A removable battery for a toy quadcopter needs its lower housing; a screwed lid closes it at z 31.2. Coordinates are those of the craft: x from the middle, y backwards, z up. It slides forwards into a bay 31 mm wide that ends at y -12 and has its floor at z 20.7. Rails on that floor, from x ±14.0 outwards and up to z 22.7, must block a pack that is upside down. The case holds a cell of 25 x 46 x 7 mm and, ahead of it, a board of 27.2 x 16.8 x 0.8 mm with its underside at z 26.9, a blade socket 11 mm wide at the front and a USB-C socket in the left side at y -4.9. The lid's latch tongue, 12 mm wide, bends down at the tail, where a finger grips from below; to make room for it the bay's floor, which ends at y 58.5, is cut back to y 53.5 over the middle 16 mm. Lid screws are 1.4 x 6 mm, at (±10.5, 3.4) and (±10.5, 58.3). We need 200,000 a year.

The cell must not be pinched or pierced, and the pack is handled at every flight, so it gets a closed ABS tray with 1 mm walls rather than a sleeve. The tray is 30 mm wide and runs from y -12 to 61.8, so its tail stays within reach.

The key is cut into its shape: below z 22.9 the sides step in to x ±13.8 and pass the rails with 0.2 mm. Turned over, the full width meets the rails. A 1.0 mm chamfer under the nose helps it into the bay.

The cell lies on the floor. The board rests on two ledges and two screw bosses at z 26.9, and the front lid screws clamp it. Two more bosses stand behind the cell. All heads are sunk from below.

Notches in the rim pass both sockets. A third, at the tail, has its floor at z 27.6 and ends the latch's travel before it is overbent. Three ribs underneath give the finger grip.

The model, in FreeCAD:

```python
"""Battery case."""

import math
import FreeCAD as App
import Part
from FreeCAD import Vector

WALL, COVER_WALL = 1.0, 1.1
DRAFT = 1.0                      # degrees, on every face along a mould's pull
LEAN = math.tan(math.radians(DRAFT))
PLAY = 0.1                       # between mouldings that are fast to each other
RUN = 0.2                        # between mouldings that move
SIDES = (1, -1)                  # left, right
FAR = 80                         # a cutter of this size reaches past any piece

POD_SCREW_CLEAR, POD_SCREW_WELL = 1.6, 3.2                 # thread-forming, cross head
DECK_Z = 33.5
SKIRT_Z = 20.7
BAY_TOP_Z = DECK_Z - WALL
BAY_END_Y = -12.0
BOARD_T = 0.8
BATTERY_X, BATTERY_YS, BATTERY_Z = 15.0, (BAY_END_Y, 61.8), (SKIRT_Z + PLAY, BAY_TOP_Z - RUN)
LID_Z = BATTERY_Z[1] - COVER_WALL
KEY_X, KEY_Z, NOSE_CHAMFER = 13.8, 22.9, 1.0               # the rebates that run on the rails; the lead-in below
GUARD_Z = 26.9
GUARD_LEDGE_Y = -5.4
GUARD_SCREW, CASE_SCREW, CASE_SEAT_Z = (10.5, 3.4), (10.5, 58.3), 24.7
USB_Y, USB_WIDTH = -4.9, 8.94                              # USB-C socket, flush with the case's left side
CONNECTOR_WIDTH = 11
LATCH_W = 12.0
LATCH_STOP_Z = 27.6
GRIP_YS = (55.5, 57.5, 59.5)
GRIP_RIB = (1.0, 0.5)


def rectangle(x0, x1, y0, y1, radius=0):
    (x0, x1), (y0, y1) = sorted((x0, x1)), sorted((y0, y1))
    return x0, x1, y0, y1, radius


def inset(plan, by):
    """The rectangle moved inwards; its round corners keep their centres while they can."""
    x0, x1, y0, y1, radius = plan
    return x0 + by, x1 - by, y0 + by, y1 - by, radius and max(radius - by, 0.2)


def outline(plan, z):
    """The closed wire of a rectangle at height z."""
    x0, x1, y0, y1, r = plan
    if not r:
        return Part.makePolygon([Vector(x0, y0, z), Vector(x1, y0, z), Vector(x1, y1, z), Vector(x0, y1, z), Vector(x0, y0, z)])
    m = r * (1 - math.sqrt(0.5))
    turns = [
        [(x0, y0 + r), (x0 + m, y0 + m), (x0 + r, y0)],
        [(x1 - r, y0), (x1 - m, y0 + m), (x1, y0 + r)],
        [(x1, y1 - r), (x1 - m, y1 - m), (x1 - r, y1)],
        [(x0 + r, y1), (x0 + m, y1 - m), (x0, y1 - r)],
    ]
    turns = [[Vector(x, y, z) for x, y in turn] for turn in turns]
    edges = []
    for (start, middle, end), following in zip(turns, turns[1:] + turns[:1]):
        edges.append(Part.Arc(start, middle, end).toShape())
        edges.append(Part.LineSegment(end, following[0]).toShape())
    return Part.Wire(edges)


def tapered(plan, z0, z1, at):
    """A drafted body that narrows from z0 to z1 and has the given outline at height `at`."""
    way = math.copysign(LEAN, z1 - z0)
    return Part.makeLoft([outline(inset(plan, way * (z - at)), z) for z in sorted((z0, z1))], True, True)


def across(profile, x0=-FAR, x1=FAR):
    """A side profile (y, z), drawn out along x."""
    points = [Vector(x0, y, z) for y, z in profile]
    return Part.Face(Part.makePolygon(points + points[:1])).extrude(Vector(x1 - x0, 0, 0))


def along(profile, y0=-FAR, y1=FAR):
    """A front profile (x, z), drawn out along y."""
    points = [Vector(x, y0, z) for x, z in profile]
    return Part.Face(Part.makePolygon(points + points[:1])).extrude(Vector(0, y1 - y0, 0))


def post(spot, d, root, tip):
    """A drafted boss or core pin, d across at its tip."""
    return Part.makeCone(d / 2 + LEAN * (tip - root), d / 2, tip - root, Vector(spot[0], spot[1], root))


def pairs(*spots):
    return [(side * x, y) for x, y in spots for side in SIDES]


def well(spot, mouth, seat, through):
    """A screw's counterbore from mouth to seat, and its clearance hole beyond."""
    start = seat - 0.5
    return [post(spot, POD_SCREW_WELL, mouth, seat),
            Part.makeCylinder(POD_SCREW_CLEAR / 2, through - start, Vector(spot[0], spot[1], start))]


def well_boss(spot, root, tip):
    return post(spot, POD_SCREW_WELL + 2 * WALL, root, tip)


def battery_plan(depth=0.0):
    return inset(rectangle(-BATTERY_X, BATTERY_X, *BATTERY_YS, 2), depth)


GUARD_TOP = GUARD_Z + BOARD_T


def battery_form(depth=0.0):
    """The case as one solid, with its rebates and its nose's lead-in. With a depth: the room inside it."""
    front, floor, x, z = BATTERY_YS[0], BATTERY_Z[0], KEY_X - depth, KEY_Z + depth
    rebates = [along([(side * (x - LEAN * z), 0), (side * FAR, 0), (side * FAR, z), (side * x, z)]) for side in SIDES]
    reach = NOSE_CHAMFER + RUN + math.sqrt(2) * depth
    lead_in = across([(front - 1, floor - 1), (front + reach + 1, floor - 1), (front - 1, floor + reach + 1)])
    return tapered(battery_plan(depth), LID_Z + depth, floor + depth, at=LID_Z).cut([*rebates, lead_in])


def case_notches():
    """Openings in the case's rim: for the blade socket, the USB socket, and the latch, whose travel the notch's floor ends."""
    front, back = BATTERY_YS
    socket, usb, latch = (w / 2 for w in (CONNECTOR_WIDTH + 2 * RUN, USB_WIDTH + 2 * RUN, LATCH_W + 2 * WALL))
    plans = [(rectangle(-socket, socket, -FAR, front + 2), GUARD_TOP - RUN),
             (rectangle(BATTERY_X - 2, FAR, USB_Y - usb, USB_Y + usb), GUARD_TOP - RUN),
             (rectangle(-latch, latch, back - 2, FAR), LATCH_STOP_Z)]
    return [tapered(plan, LID_Z + 1, z, at=z) for plan, z in plans]


def grip_ribs(z, way, ys):
    width, height = GRIP_RIB
    return [across([(y - width / 2, z), (y + width / 2, z), (y + width / 4, z + way * height), (y - width / 4, z + way * height)],
                   -LATCH_W / 2, LATCH_W / 2) for y in ys]


floor, screws = BATTERY_Z[0] + WALL, pairs(GUARD_SCREW, CASE_SCREW)
case = battery_form().fuse(grip_ribs(BATTERY_Z[0], -1, GRIP_YS)).removeSplitter()
case = case.cut([battery_form(WALL), *case_notches()])

# ledges and bosses under the protection board, bosses at the tail
ledges = [tapered(rectangle(side * (BATTERY_X - 4), side * FAR, GUARD_LEDGE_Y - WALL / 2, GUARD_LEDGE_Y + WALL / 2),
                  floor - WALL / 2, GUARD_Z, at=GUARD_Z).common(battery_form(WALL / 2)) for side in SIDES]
bosses = [well_boss(p, floor - WALL / 2, GUARD_Z) for p in screws]
case = case.fuse(ledges + bosses).removeSplitter()
case = case.cut([cut for p in screws for cut in well(p, BATTERY_Z[0] - 1, CASE_SEAT_Z, LID_Z)])

result = case.removeSplitter()
Part.show(result)
```
